The printed plastic fingers of a small robot's claw are too smooth to hold a 50 g object, so each prong gets a grip surface, thirty a year in all. It lies in a bed in the prong's hollow inner face. The bed is at least 8.1 mm wide and 1 mm deep, and open along one side on four of the six prongs; its floor has a radius of 39.7 mm, and it runs up from the prong's tip over about 45°. The two sides of the claw press with about 0.7 N each, in dry indoor use, and the surface has to stand clear of the plastic beside it.

Two sides pressing with 0.7 N must hold 0.05 x 9.81 = 0.49 N, which asks for a friction of 0.49 / 1.4 = 0.35. Rubber should give that on most dry objects, though smooth or dusty ones need a test.

Thirty small strips a year don't justify a mould or a die. Each is cut to outline from 1.5 mm rubber sheet and bent by hand into the curved bed as it is glued. In the 1 mm bed it stands 0.5 mm proud, so the object touches rubber first.

The width is 8 mm, which leaves 0.1 mm at each closed edge of the bed. Over 45° the strip is about 31 mm long, measured at the middle of its thickness.

The part in CadQuery (millimetres):

```python
"""Finger pad. Curved about the prong's centre, as it lies glued in."""

import math

import cadquery as cq

ARM_ANGLE = 32
ARM_L = 24.4
FINGER_W = 9.5
PRONG_INNER = ((11.5, -38), (2.5, -62))
GRIP_W, GRIP_T, GRIP_SUNK, GRIP_ARC = 8, 1.5, 1, 45  # rubber strips let into the prongs' inner faces


def along_arm(side, length, aside=0.0):
    """A point on a finger's arm; side 1 leans toward +x."""
    a = math.radians(ARM_ANGLE)
    return (
        side * (aside * math.cos(a) + length * math.sin(a)),
        aside * math.sin(a) - length * math.cos(a),
    )


PRONG_FACE = (
    cq.Workplane("XY")
    .moveTo(*along_arm(1, ARM_L, -FINGER_W / 2))
    .threePointArc(*PRONG_INNER)
    .val()
)
GRIP_R = PRONG_FACE.radius() + GRIP_SUNK
width = GRIP_W
arc = GRIP_ARC

strip = (
    cq.Workplane("XZ")
    .center(GRIP_R - GRIP_T / 2, 0)
    .rect(GRIP_T, width)
    .revolve(arc, (-(GRIP_R - GRIP_T / 2), 0, 0), (-(GRIP_R - GRIP_T / 2), 1, 0))
)

result = strip
```
